Inside a drone's tail boom a 20 x 30 mm carbon tube carries the loads, and this part keeps the thin outer shell in shape and centred round it. From the tube's centre, the shell is an oval 42 mm wide that reaches 20 mm up and 47 mm down, is 0.48 mm thick and narrows slightly towards the rear, with a glass tape 20 mm wide and 0.3 mm thick inside its top and bottom seams; a 4 mm cable runs 10 mm to one side and 27 mm below, in a grommet made for an 11 mm hole in a 5 mm wall, and cooling air should get past. It sees only air and handling loads, and 80 are needed a year.

The outline is an oval with two steps in it, and the part is small, so it is sintered from PA12. It is 5 mm thick, as the grommet needs, which also gives the thin shell a glue face it can't tip on.

The sides are straight, cut to the boom's section just behind the part, where it is smaller. It therefore fits along its whole thickness although the boom narrows. Notches 21 mm wide at top and bottom clear the seam tapes.

The window for the tube is 20.3 x 30.3 mm, so the part slides along it and is then glued. The tube itself isn't drilled.

Below it are two 11 mm holes, 10 mm either side of the middle. One takes the grommet and cable, the other stays open for air. With a hole on each side, the same part serves both booms.

The model, in build123d:

```python
"""Tail former. The origin lies 9 mm below the tube's centre; z points up and y to the rear."""

import math
from bisect import bisect
from functools import cache
from build123d import *

BOND = 0.1
LOOM_HOLE = 11
STRIP = 20
DRAFT = 3  # keel and crown lean off the parting
SKIN = 0.48
CORE = SKIN + BOND
BOOM = ((-590, 4, -1, 11, 5, 2, 2), (-584, 12, -13, 22, 4, 2, 2), (-565, 21, -29, 34, 2, 2.3, 2.3), (-535, 25, -38, 38, 0, 2.6, 2.6),
        (-126, 25, -38, 38, 0, 2.6, 2.6), (-70, 27, -38, 46, 0, 3, 2.8), (40, 31, -38, 46, 0, 3, 3), (362, 31, -38, 46, 0, 3, 3),
        (455, 25, -38, 38, 0, 2.6, 2.6), (555, 25, -38, 38, 0, 2.6, 2.6), (790, 21, -38, 29, -5, 3, 2.6), (900, 18, -33, 29, -3, 3, 2.6),
        (950, 13, -20, 28, 4, 2.5, 2.3), (974, 8, -3, 25, 11, 2.1, 2.1), (982, 4, 7, 20, 13, 2, 2))
BOOM_WALL = SKIN
BOOM_SPAR = (20, 30, 1)
BOOM_SPAR_Z = 9
FORMER_HOLES = (10, -18)
FORMER = 5
TAIL_FORMER_Y = 790
FAR = 1200  # beyond any piece
CUT = Mode.SUBTRACT
LEFT = (1, 0, 0)
AFT = (0, 1, 0)
FORE = (0, -1, 0)
UP = (0, 0, 1)


def at(x=0, y=0, z=0, way=UP):
    """A place whose z axis points that way."""
    return Plane((x, y, z), x_dir=AFT if way[0] else LEFT, z_dir=way).location


def about(middle, size):
    return middle - size / 2, middle + size / 2


def block(x=(-FAR, FAR), y=(-FAR, FAR), z=(-FAR, FAR), mode=Mode.ADD, on=None):
    """A box between limits; a single number is a size about the middle."""
    limits = [v if isinstance(v, tuple) else about(0, v) for v in (x, y, z)]
    with Locations(*[place * Pos(*[(a + b) / 2 for a, b in limits]) for place in on or [Pos()]]):
        Box(*[b - a for a, b in limits], mode=mode)


def boss(places, d, z0, z1, mode=Mode.ADD):
    with Locations(*[place * Pos(0, 0, (z0 + z1) / 2) for place in places]):
        Cylinder(d / 2, z1 - z0, mode=mode)


def bore(places, d, z0, z1, lead=0):
    """Holes from z0 to z1, with a lead-in at z = 0."""
    boss(places, d, z0, z1, CUT)
    if lead:
        with Locations(*places):
            Cone(d / 2 - lead, d / 2 + 3 * lead, 4 * lead, mode=CUT)


def row_at(rows, y):
    """The row at y, on curves through the given rows that never overshoot them."""
    k = min(max(bisect([r[0] for r in rows], y) - 1, 0), len(rows) - 2)
    rate = lambda i: [(v - u) / (rows[i + 1][0] - rows[i][0]) for u, v in zip(rows[i], rows[i + 1])]
    slope = lambda i: [2 * p * q / (p + q) if p * q > 0 else 0 for p, q in zip(rate(max(i - 1, 0)), rate(min(i, len(rows) - 2)))]
    h = rows[k + 1][0] - rows[k][0]
    t = (y - rows[k][0]) / h
    return [(1 + 2 * t) * (1 - t) ** 2 * a + t * (1 - t) ** 2 * h * p + t * t * (3 - 2 * t) * b + t * t * (t - 1) * h * q
            for a, b, p, q in zip(rows[k], rows[k + 1], slope(k), slope(k + 1))]


@cache
def section_at(rows, y):
    """The row at y, with the lean of keel and crown that gives the draft where they slope."""
    row, ahead = row_at(rows, y), row_at(rows, y + 0.01)
    return *row[1:], *[math.tan(math.radians(DRAFT)) * (2 - 1 / math.hypot(1, (ahead[i] - row[i]) / 0.01)) for i in (2, 3)]


def hull_point(rows, y, angle):
    """On the left side, from the keel (angle 0) to the crown (180)."""
    half, keel, crown, mid, above, below, keel_lean, crown_lean = section_at(rows, y)
    out, up = math.sin(math.radians(angle)), -math.cos(math.radians(angle))
    full, high, lean = (above, crown - mid, crown_lean) if up > 0 else (below, mid - keel, keel_lean)
    r = (abs(out) ** full + abs(up) ** full) ** (-1 / full)
    return Vector(half * r * out, y, mid + r * up * (high - lean * half * r * out))


def hull_normal(rows, y, angle):
    point = hull_point(rows, y, angle)
    return (hull_point(rows, y + 0.02, angle) - point).cross(hull_point(rows, y, angle + 0.02) - point).normalized()


def under_hull(rows, y, angle, wall):
    """The point a wall's thickness inside, in the same section."""
    point, n = hull_point(rows, y, angle), hull_normal(rows, y, angle)
    inside = point - Vector(n.X, 0, n.Z) * (wall / (1 - n.Y ** 2))
    return inside if 0 < angle < 180 else Vector(0, y, inside.Z)


def outline(rows, y, wall=0):
    points = [under_hull(rows, y, angle, wall) for angle in range(0, 181, 5)]
    return Wire([Edge.make_spline([Vector(side * p.X, y, p.Z) for p in points], parameters=list(range(len(points)))) for side in (1, -1)])


def outline_face(rows, y, wall=0):
    """The section, laid flat for a sketch on Plane.XZ."""
    return Plane.XZ.offset(-y).to_local_coords(Face(outline(rows, y, wall)))


def barrel(rows, y, length, wall=0):
    """The section at y, drawn out about y = 0."""
    with BuildPart() as body:
        with BuildSketch(Plane.XZ.offset(-length / 2)):
            add(outline_face(rows, y, wall))
        extrude(amount=length, dir=FORE)
    return body.part


y = TAIL_FORMER_Y + FORMER
length = FORMER

with BuildPart() as strips:
    block(STRIP + 1, 2 * length)
    add(barrel(BOOM, y, 3 * length, BOOM_WALL + CORE + 1.5 * BOND), mode=CUT)
with BuildPart() as body:
    add(barrel(BOOM, y, length, BOOM_WALL + 1.5 * BOND))
    add(strips.part, mode=CUT)
    block(BOOM_SPAR[0] + 3 * BOND, z=about(BOOM_SPAR_Z, BOOM_SPAR[1] + 3 * BOND), mode=CUT)
    bore([at(x, 0, FORMER_HOLES[1], AFT) for x in about(0, 2 * FORMER_HOLES[0])], LOOM_HOLE, -length, length)

result = body.part
```
